A short-circuit release has a coil in a steel yoke and a plunger that it pulls down. Design the sleeve that guides the plunger and keeps it off the coil.

Heights are from the upper face of the yoke's lower arm. The upper arm lies from 11.7 to 13.2 mm and has a 6.1 mm hole. Between the arms sits the coil, 6.2 mm inside. A fixed core of 4.1 mm diameter stands up to 3.5 mm. The plunger, also 4.1 mm, has its foot at 7.0 mm at rest and comes down onto the core.

The plunger's return spring, 4.5 mm inside and 5.3 mm outside, must be seated at 14.0 mm; it presses with 1.9 to 4.4 N. The seat may be up to 9.6 mm across. A heater at about 120 °C works nearby, so the sleeve must be flame retardant. Yearly need: 900,000.

The sleeve must insulate, stay round near a 120 °C heater and let steel slide in it. PBT with 30% glass, flame retardant, does that, and injection moulding suits a thin tube with a flange.

The outside is 6.19 mm at the top, so it presses into the yoke's 6.1 mm hole and just enters the 6.2 mm coil. It tapers to about 5.9 mm at the foot, which leads it in. The bore runs from 4.55 mm at the top to about 4.3 mm at the bottom. That leaves the plunger at least 0.25 mm of clearance in diameter, and the wall stays near 0.8 mm throughout.

An 8 mm flange, 0.8 mm thick, rests on the yoke and puts the spring seat at 14.0 mm. Nearly all of the spring's wire lies outside the bore's edge. Both tapers narrow downward, so the mould opens straight and parts at the flange.

CAD program (CadQuery, mm):

```python
"""Bobbin. Z points up; the upper face of the yoke's lower arm, the brief's zero, is at Z = 41.8."""

import cadquery as cq

DRAFT = 0.55
YOKE_Z = 40.3
YOKE_T = 1.5
YOKE_TOP = 55
BOBBIN_TOP = 55.8


def disc(d, z0, z1, draft=0):
    """A round boss or hole along Z, from z0 down to z1, narrowing toward z1 by the draft."""
    return cq.Workplane("YX", origin=(0, 0, z0)).circle(d / 2).extrude(z0 - z1, taper=draft)


result = (
    disc(6.19, YOKE_TOP, YOKE_Z + YOKE_T, draft=DRAFT)
    .union(disc(8, BOBBIN_TOP, YOKE_TOP))
    .cut(disc(4.55, BOBBIN_TOP, YOKE_Z + YOKE_T, draft=DRAFT))
)
```
